Closes the rear of a 130 mm square servo motor and carries its rear bearing. Datum: the housing's rear face and the shaft axis, z rearward, in mm.

- Housing: bore 121.2 H7, 8 deep; four M6 threads at (57, 38), repeated every 90°
- Bearing: 47 outside, z −10 to 4, free to slide; behind it a wave washer 2.2 high pushes forward with 90 N; 216 N radial load
- Shaft passing through: 16
- Winding links reach z −3 between radii 38 and 54
- Cover: bore 68, 4 deep; gasket on z 10; four M4 on an 88 circle from 45°
- Encoder plate: two M3 on a 56 circle at 45° and 225°, at z 14
- A key must pass to M8 screws, heads 13, on a 145 circle at 45°
- Splash-tight against the housing
- 20,000 a year

This much shape at 20,000 a year suits die-cast A380, with 0.6 mm left on the faces that are turned.

The shield must centre the rotor. Its spigot, 121.19 h6, and its bearing seat, 47 H7, are therefore turned in one chucking. The seat's floor is at z 6.2, which leaves the washer its 2.2 mm behind the bearing. A groove in the spigot takes a 2 mm O-ring, squeezed by a fifth.

The bearing hub reaches forward to z −11, inside the ring of winding links. Eight ribs join it to the rim, and the back is cored to a 3.5 mm wall. The M4 threads are blind, in bosses that end at z −2.5, half a millimetre short of the links.

A 67.9 mm pilot centres the cover, and two posts inside it carry the encoder plate. The outline has a channel in each corner for the M8 key. The M6 screws sit on lugs 7 mm thick.

CAD program (CadQuery, mm):

```python
"""Rear shield."""

import math
import cadquery as cq

FRAME = 130
STOCK = 0.6
DRAFT_OUT = 1.5
DRAFT_IN = 3
LEAD_IN = 0.5
TAP_DRILL = {2: 1.6, 3: 2.5, 4: 3.3, 6: 5.0}
PITCH = {2: 0.4, 3: 0.5, 4: 0.7, 6: 1.0}
CLEARANCE = {2: 2.2, 3: 3.4, 4: 4.5, 6: 6.6}
DRILL_POINT = 140
HOUSING_L = 112
LOBE = 43.5
LOBE_R = 5
CHANNEL_FLAT, CHANNEL_R = 4, 2  # slanted floor of the corner channels, which take the heads of ISO 4762 M8 screws
REGISTER_D = 121.2
RIB_T = 3.5
BODY_SCREW = (38, 57)  # turned four times about the axis
SHIELD_T = 10
SHIELD_WALL, SHIELD_RIM, SHIELD_DISH_D = 3.5, 2.5, 113  # its back is cored out between rim and dish
LUG_T, LUG_FROM = 7, (29, 49.5)  # under the body screws
SPIGOT_D, SPIGOT_L, SPIGOT_BORE = REGISTER_D - 0.01, 6, 112  # a locating fit: it centres the rotor in the stator
ORING_CORD, ORING_ROOT, ORING_GROOVE, ORING_Z = 2, 118, 2.6, -2.8  # squeezed by a fifth
REAR_HUB_D, REAR_HUB_L, SHIELD_HOLE = 55, 11, 18
COVER_PILOT_D, COVER_PILOT_BORE, COVER_PILOT_H = 68, 62, 4
COVER_PCD, COVER_BOSS, COVER_BOSS_H, COVER_THREAD_L = 88, 9, 2.5, 8.5
POST_PCD, POST_D, POST_ANGLE = 56, 8, 45  # carry the encoder's spring mount
M3_THREAD_L = 6


def polar(radius, angle):
    return radius * math.cos(math.radians(angle)), radius * math.sin(math.radians(angle))


def turned(point, angle):
    c, s = polar(1, angle)
    return point[0] * c - point[1] * s, point[0] * s + point[1] * c


def slope(length, angle):
    return length * math.tan(math.radians(angle))


REAR_BEARING = (20, 47, 14, 28.6, 1)
REAR_BEARING_Z = 102
WAVE_H = 2.2
REAR_SEAT_FLOOR = REAR_BEARING_Z + REAR_BEARING[2] + WAVE_H - HOUSING_L
BODY_SCREWS = [turned(BODY_SCREW[::-1], 90 * k) for k in range(4)]
COVER_SCREWS = [polar(COVER_PCD / 2, 45 + 90 * k) for k in range(4)]
POSTS = [polar(POST_PCD / 2, POST_ANGLE + 180 * k) for k in range(2)]


def half_section(points):
    """A closed outline of (radius, z) points, to be revolved about z."""
    return cq.Workplane("XZ").polyline(points).close()


def drilled_depth(size, thread_l):
    return thread_l + 2 * PITCH[size]


def tapped_hole(size, thread_l):
    """What a blind tapped hole takes away, from z = 0 downward."""
    r, deep = TAP_DRILL[size] / 2, drilled_depth(size, thread_l)
    return half_section([(0, 0), (size / 2, 0), (size / 2, -thread_l), (r, -thread_l), (r, -deep), (0, -deep - slope(r, 90 - DRILL_POINT / 2))]).revolve()


def body_outline(lobe):
    """The square section with a channel in each corner, which lets a key reach the mounting screws."""
    half, flat = FRAME / 2, lobe + CHANNEL_FLAT
    corner = [(half, lobe), (flat, lobe), (lobe, flat), (lobe, half)]
    points = [turned(c, 90 * k) for k in range(4) for c in corner]
    return (
        cq.Sketch()
        .polygon([*points, points[0]])
        .vertices("not(>X or <X or >Y or <Y)")
        .fillet(CHANNEL_R)
        .reset()
        .vertices(">X or <X or >Y or <Y")
        .fillet(LOBE_R)
        .reset()
    )


def back_pocket():
    """One of the four faces between rim, dish and lugs, with rounded corners."""
    x, y = LUG_FROM[1] - SHIELD_RIM, LUG_FROM[0] - SHIELD_RIM
    lugs = [cq.Location((0, 0, 0), (0, 0, 1), 90 * k) * cq.Location((x + 15, y + 10, 0)) for k in range(4)]
    rim = body_outline(LOBE).faces().val().outerWire().offset2D(-SHIELD_RIM)[0]
    sketch = cq.Sketch().face(rim).circle(SHIELD_DISH_D / 2, mode="s").push(lugs).rect(30, 20, mode="s").clean()

    def beside_lug(v):
        return any(abs(abs(c) - edge) < 1e-3 for c in (v.X, v.Y) for edge in (x, y))

    face = max(sketch, key=lambda f: f.Center().y)
    return face.fillet2D(1.5, [v for v in face.Vertices() if beside_lug(v)])


def shield_casting():
    floor, back = SHIELD_T - SHIELD_WALL, SHIELD_T + STOCK
    spigot_r, room_r, hub_r, bore_r = SPIGOT_D / 2 + STOCK, SPIGOT_BORE / 2, REAR_HUB_D / 2, REAR_BEARING[1] / 2 - STOCK
    casting = cq.Workplane("XY", origin=(0, 0, -STOCK)).placeSketch(body_outline(LOBE)).extrude(back + STOCK, taper=DRAFT_OUT)
    lug = (
        cq.Workplane("XY", origin=(LUG_FROM[1] + 15, LUG_FROM[0] + 10, LUG_T))
        .placeSketch(cq.Sketch().rect(30, 20).vertices().fillet(LOBE_R))
        .extrude(SHIELD_T, taper=-2 * DRAFT_IN)
    )
    for k in range(4):
        casting = casting.cut(lug.rotate((0, 0, 0), (0, 0, 1), 90 * k))
    spigot = half_section([(0, 0), (spigot_r + slope(SPIGOT_L, DRAFT_IN), 0), (spigot_r, -SPIGOT_L - STOCK), (0, -SPIGOT_L - STOCK)]).revolve()
    room = half_section([(0, floor), (room_r - 5, floor), (room_r - 3.5, floor - 1.5), (room_r - 3.3, 2), (room_r - slope(SPIGOT_L, DRAFT_IN), -1),
                         (room_r, -SPIGOT_L - STOCK), (0, -SPIGOT_L - STOCK)]).revolve()
    ribs = (
        cq.Workplane("XY", origin=(0, 0, floor + 1))
        .polarArray((hub_r + room_r) / 2 - 1, 0, 360, 8)
        .rect(room_r - hub_r + 2, RIB_T)
        .extrude(-floor, taper=DRAFT_IN)
    )
    casting = casting.union(spigot).cut(room).union(ribs)
    pocket = cq.Workplane("XY").newObject([back_pocket()]).extrude(SHIELD_WALL - back, taper=DRAFT_IN).translate((0, 0, back))
    for k in range(4):
        casting = casting.cut(pocket.rotate((0, 0, 0), (0, 0, 1), 90 * k))
    bosses = (
        cq.Workplane("XY", origin=(0, 0, floor + 1))
        .pushPoints(COVER_SCREWS)
        .circle(COVER_BOSS / 2 + 0.5)
        .extrude(-floor - 1 - COVER_BOSS_H, taper=DRAFT_IN)
    )
    lean = slope(floor + REAR_HUB_L, DRAFT_IN)
    hub = half_section([(0, floor + 1), (hub_r + lean + 1.5, floor + 1), (hub_r + lean + 1.5, floor), (hub_r + lean, floor - 1.5), (hub_r, -REAR_HUB_L), (bore_r, -REAR_HUB_L),
                        (bore_r - lean, REAR_SEAT_FLOOR - STOCK), (0, REAR_SEAT_FLOOR - STOCK)]).revolve()
    top, pilot_r, well_r = back + COVER_PILOT_H, COVER_PILOT_D / 2 + STOCK, COVER_PILOT_BORE / 2
    pilot = half_section([(0, back), (pilot_r + slope(COVER_PILOT_H, DRAFT_IN), back), (pilot_r, top), (0, top)]).revolve()
    well = half_section([(0, SHIELD_T), (well_r - slope(COVER_PILOT_H, 2 * DRAFT_IN), SHIELD_T), (well_r, top), (0, top)]).revolve()
    posts = (
        cq.Workplane("XY", origin=(0, 0, SHIELD_T))
        .pushPoints(POSTS)
        .circle(POST_D / 2 + 0.5)
        .extrude(top - SHIELD_T, taper=2 * DRAFT_IN)
    )
    return casting.union(bosses).union(hub).union(pilot).cut(well).union(posts)


SHIELD_SPIGOT = [(SPIGOT_D / 2 - LEAD_IN, -SPIGOT_L), (SPIGOT_D / 2, LEAD_IN - SPIGOT_L), (SPIGOT_D / 2, 0)]
SHIELD_BORE = [(REAR_BEARING[1] / 2 + LEAD_IN, -REAR_HUB_L), (REAR_BEARING[1] / 2, LEAD_IN - REAR_HUB_L), (REAR_BEARING[1] / 2, REAR_SEAT_FLOOR)]
SHIELD_PILOT_R = COVER_PILOT_D / 2 - 0.05
SHIELD_PILOT = [(SHIELD_PILOT_R - LEAD_IN, SHIELD_T + COVER_PILOT_H), (SHIELD_PILOT_R, SHIELD_T + COVER_PILOT_H - LEAD_IN), (SHIELD_PILOT_R, SHIELD_T)]

top = SHIELD_T + COVER_PILOT_H
shield = (
    shield_casting()
    .cut(half_section([(SPIGOT_BORE / 2 - 1, -SPIGOT_L - 1), (SPIGOT_BORE / 2 - 1, -SPIGOT_L), *SHIELD_SPIGOT, (FRAME, 0), (FRAME, -SPIGOT_L - 1)]).revolve())
    .cut(cq.Workplane("XZ").moveTo((ORING_ROOT + ORING_CORD) / 2, ORING_Z).rect(ORING_CORD, ORING_GROOVE).revolve())
    .cut(half_section([(0, -REAR_HUB_L), *SHIELD_BORE, (SHIELD_HOLE / 2, REAR_SEAT_FLOOR), (SHIELD_HOLE / 2, top), *SHIELD_PILOT,
                       (FRAME, SHIELD_T), (FRAME, top + 1), (0, top + 1)]).revolve())
    .cut(cq.Workplane("XY").pushPoints(BODY_SCREWS).circle(CLEARANCE[6] / 2).extrude(SHIELD_T))
)
for x, y in COVER_SCREWS:
    shield = shield.cut(tapped_hole(4, COVER_THREAD_L).translate((x, y, SHIELD_T)))
for x, y in POSTS:
    shield = shield.cut(tapped_hole(3, M3_THREAD_L).translate((x, y, top)))

result = shield
```
